This gear carries the drive from a vertical shaft to a wheel axle at 90°, at 12:18, in a wheel unit that splashes through mop water. From the point where the axes cross, the shaft's 6 mm head has its face at 6 mm, followed by a knurled 4.4 mm seat 4.1 mm long, and an acetal thrust face with a 4.1 mm bore lies at 10.65 mm. The shaft can drop 0.15 mm before its clip stops it. The mate is an acetal bevel gear of 18 teeth, module 1, 20°, shift −0.25, trimmed to 9.4 mm radius, and the chamber is 20.8 mm wide. The shaft turns at 174 rpm and gives 25 mN m rated and 126 mN m at stall; 100,000 gears are needed a year.

Tooth load at stall sets the size. At the mean pitch radius of 5.3 mm, 126 mN m makes 24 N. Over the 4 mm of tooth that meets the mate, that is about 23 MPa with a form factor of 0.3, which nylon carries. Nylon also pairs well with the acetal mate and thrust face, and moulding gives the curved bevel teeth directly.

The gear has 12 teeth with a shift of +0.25, to match the mate and strengthen the smaller gear. Teeth run from 6 to 10 mm from the crossing point, and their outside is trimmed to 7 mm radius.

The 4.36 mm bore presses onto the knurl until the gear meets the shaft's head, so the head sets the mesh.

Tooth forces push the gear away from the crossing point. A 7.5 mm hub takes that push, ending at 10.6 mm with 0.05 mm of play when dry. The gate is behind a tooth's heel, clear of this face. Soaked nylon grows by about 2.5%, or 0.12 mm over the gear's 4.6 mm, which is more than the play. The gear then pushes the shaft down by 0.07 mm, within the 0.15 mm that its clip allows, and about half of the teeth's backlash is left. The bore grows too, by 0.11 mm to 4.47 mm, and lets go of the 4.4 mm under the knurl. Only the knurl's ridges then carry the torque, so they must stand at least 0.1 mm out from the seat all round, and a soaked gear has still to be tried at stall.

CAD program (FreeCAD, mm):

```python
"""Shaft bevel."""

import math
import FreeCAD as App
import Part
from FreeCAD import Vector

RIB_DRAFT = 0.6
KNURL_GRIP = 0.04  # press fits in mouldings, on the diameter under the knurl
LEAD = 0.3  # lead-in chamfers
PRESSURE = math.radians(20)
HUB_D = 7.5
BEVEL_MODULE, BEVEL_BACKLASH = 1, 0.2
SHAFT_BEVEL = dict(teeth=12, mate=18, shift=0.25, r=7, front=6, back=10, hub=10.6)
SHAFT_SEAT = (4.4, 4.1)


def lean(height, angle):
    """How far a drafted wall leans over that height."""
    return abs(height) * math.tan(math.radians(angle))


def post(d, root, tip, angle=RIB_DRAFT):
    """A drafted round post, d across at its tip."""
    return Part.makeCone(d / 2 + lean(tip - root, angle), d / 2, abs(tip - root),
                         Vector(0, 0, root), Vector(0, 0, 1 if tip > root else -1))


def toothed(teeth, root, flank, height):
    """A gear's outline from its root radius and three (radius, half angle) points of a flank."""
    at = lambda r, a: Vector(r * math.cos(a), r * math.sin(a), height)
    pitch, foot, tip, edges = 2 * math.pi / teeth, flank[0], flank[-1], []
    for k in range(teeth):
        mid = k * pitch
        rise = [at(r, mid - a) for r, a in flank]
        fall = [at(r, mid + a) for r, a in reversed(flank)]
        start, end = at(root, mid - foot[1]), at(root, mid + foot[1])
        if foot[0] > root:
            edges.append(Part.LineSegment(start, rise[0]).toShape())
        edges.append(Part.Arc(*rise).toShape())
        edges.append(Part.LineSegment(rise[-1], fall[0]).toShape())
        edges.append(Part.Arc(*fall).toShape())
        if foot[0] > root:
            edges.append(Part.LineSegment(fall[-1], end).toShape())
        edges.append(Part.LineSegment(end, at(root, mid + pitch - foot[1])).toShape())
    return Part.Wire(edges)


def bevel(gear, distance):
    """The section of a bevel gear's spherical involute teeth at that distance from the cones' apex."""
    cone, r, shift = math.atan2(gear["teeth"], gear["mate"]), BEVEL_MODULE * gear["teeth"] / 2, gear["shift"]
    base, per_module = math.asin(math.sin(cone) * math.cos(PRESSURE)), BEVEL_MODULE * math.sin(cone) / r
    involute = lambda g: math.acos(math.cos(g) / math.cos(base)) / math.sin(base) - math.acos(math.tan(base) / math.tan(g))
    half = (BEVEL_MODULE * (math.pi / 2 + 2 * shift * math.tan(PRESSURE)) - BEVEL_BACKLASH / 2) / (2 * r) + involute(cone)
    tip = cone + (shift + 1) * per_module
    flank = [(distance * math.tan(g), half - involute(g)) for g in (base + 1e-9, base + 0.45 * (tip - base), tip)]
    return toothed(gear["teeth"], distance * math.tan(cone + (shift - 1.25) * per_module), flank, distance)


def through_bore(d, low, high):
    """A bore with a lead-in at each end."""
    r = d / 2
    return Part.makeCylinder(r, high - low - 2 * LEAD, Vector(0, 0, low + LEAD)).multiFuse([
        Part.makeCone(r + LEAD, r, LEAD, Vector(0, 0, low)),
        Part.makeCone(r, r + LEAD, LEAD, Vector(0, 0, high - LEAD)),
    ])


r, front, back, hub = (SHAFT_BEVEL[size] for size in ("r", "front", "back", "hub"))
gear = Part.makeLoft([bevel(SHAFT_BEVEL, front), bevel(SHAFT_BEVEL, back)], True, True)
blank = post(2 * r - 0.1, back, front)
blank.rotate(Vector(0, 0, 0), Vector(0, 0, 1), 180 / SHAFT_BEVEL["teeth"])  # the seam lies in a tooth gap
gear = gear.common(blank)
gear = gear.fuse(post(HUB_D, back, hub)).removeSplitter()
gear = gear.cut(through_bore(SHAFT_SEAT[0] - KNURL_GRIP, front, hub))

result = gear
Part.show(result)
```
